- Joins the upper and lower skin of a wing along its leading edge, from inside, over the inner third of the right wing.
- x runs outward from the aircraft's centre, z up from the wing's flat underside.
- Room along the span: from the root rib's face at x 70 to x 400, where the next length of strip begins.
- The leading edge sweeps back 86 mm over 1,008 mm of span. The chord is 252 mm at x 62 and shrinks to 156 mm at x 1070.
- The skins are 1.15 mm thick and meet edge to edge at the nose, at z 6. Allow 0.15 mm for glue.
- Ribs behind can be cut to suit the strip's rear edge.
- The edge meets grass and knocks; sun heats the skins.
- 150 a year.

Two skin edges 1.15 mm thick give almost no area for glue, so the seam needs a backing that both skins lap onto.

I make it a channel that follows the inside of the nose, 1 mm thick, with its arms reaching 7 mm back from its front. That gives each skin a bonded band along its edge, and the curve stiffens the leading edge against knocks. Its outer face lies 1.3 mm under the wing's surface, skin plus glue, and its inner face 1 mm further in, both measured square to the surface all round. A section merely shifted aft and up would be that deep only at the very front: in the lower bend, 2 to 3 mm further back, it would lie about 1.1 mm deep, which is less than a skin of 1.15 mm alone, and the wall would thin to about 0.8 mm. The skins are drawn by such a shift, and thin there to about 0.95 mm. I ask their designer to set their inner face 1.15 mm deep, measured as on the strip, which is up to 0.2 mm further in; otherwise the glue in the lower bend will be 0.35 mm thick. I ask for the same section in the wing's other strips, which lie behind the same skins.

The section changes steadily with the tapering chord, so an extruded profile wouldn't fit. Nylon powder printing follows the taper without a tool, and nylon dents where a harder plastic would crack. The rear edge is straight and parallel to the leading edge, so ribs can butt on it. The strip is 329.5 mm long and stops 0.1 mm short of the joint with the next one.

The model, in CadQuery:

```python
"""Right inner nose strip. It is drawn for the left wing and then mirrored, so outward is -x here; y runs aft."""

import cadquery as cq

GLUE = 0.15  # bond line
ROOT_X = 62
TIP_X = 1070
WING = [(ROOT_X, 300, 552, 6, 31.5, 36.4, 0), (TIP_X, 386, 542, 6, 13, 30.8, 0)]
TRAILING_T = 0.9
SKIN = 1.15
SKIN_INSIDE = SKIN + GLUE
SPAR_X = (70.3, 1057)
NOSE_STRIP_X, NOSE_STRIP_T, NOSE_STRIP_REACH = (SPAR_X[0], 400, 728, SPAR_X[1]), 1, 7  # both skins lap onto it along the leading edge


def row_at(rows, t):
    """The row at t, on straight lines between the two rows."""
    first, last = rows
    f = (t - first[0]) / (last[0] - first[0])
    return [a + (b - a) * f for a, b in zip(first, last)][1:]


def bezier_to(points, s):
    """The control points of a cubic's first part, up to s."""
    out = []
    while points:
        out.append(points[0])
        points = [a + (b - a) * s for a, b in zip(points, points[1:])]
    return out


def upper_curve(x, depth):
    front, back, nose, z1, z2, lift = row_at(WING, x)
    front += depth
    return [
        cq.Vector(x, front + (back - front) * u, z + lift)
        for u, z in ((0, nose), (0, z1 - 1.2 * depth), (1 / 3, z2 - depth), (1, TRAILING_T - depth))
    ]


def nose_curve(x, depth, side):
    """The wing's section at x from its nose aft, above (1) or below (-1), set in by depth square to the surface: a cubic's control points."""
    surface = upper_curve(x, 0)
    nose, chord = surface[0], surface[3].y - surface[0].y
    s = (10 / chord) ** 0.5  # both curves end 10 behind the nose
    if side < 0:
        surface = [nose, *(cq.Vector(x, nose.y + chord * u, 0) for u in (0, 1 / 12, 1 / 4))]
        s = 2 * s
    inset = []
    for part in (bezier_to(surface, 0.55 * s), bezier_to(surface, s)):
        way = (part[3] - part[2]).normalized()
        inset.append(part[3] + way.cross(cq.Vector(side, 0, 0)) * depth)
    start, (middle, end) = nose + cq.Vector(0, depth, 0), inset
    # One cubic through middle: in the lower bend the inner face is almost a crease, where a spline through many points would loop
    pull = middle * (8 / 3) - (start + end) * (4 / 3)
    back = way * (pull.y / way.y)
    return [start, start + cq.Vector(0, 0, pull.z - back.z), end + back, end]


def nose_section(x, depth):
    """The front of the wing's section at x, depth under the surface."""
    upper, lower = (nose_curve(x, depth, side) for side in (1, -1))
    return cq.Wire.assembleEdges([
        cq.Edge.makeBezier(upper),
        cq.Edge.makeLine(upper[3], lower[3]),
        cq.Edge.makeBezier(lower[::-1]),
    ])


def nose_strip_y(x):
    """The rear edge of the strip in the leading edge."""
    return row_at(WING, x)[0] + SKIN_INSIDE + NOSE_STRIP_REACH


def nose_strip(k):
    """One of three lengths of the channel that lies behind the skins' seam."""
    x0, x1 = NOSE_STRIP_X[k] + 0.1, NOSE_STRIP_X[k + 1] - 0.1
    outer, inner = (
        cq.Solid.makeLoft([nose_section(x, depth) for x in (x0 - 1, x1 + 1)], True)
        for depth in (SKIN_INSIDE, SKIN_INSIDE + NOSE_STRIP_T)
    )
    return (
        cq.Workplane("XY", origin=(0, 0, -5))
        .polyline([(x0, 200), (x1, 200), (x1, nose_strip_y(x1)), (x0, nose_strip_y(x0))])
        .close()
        .extrude(45)
        .intersect(cq.Workplane(obj=outer))
        .cut(cq.Workplane(obj=inner))
    )


part = nose_strip(0)

result = part.mirror("YZ")
```
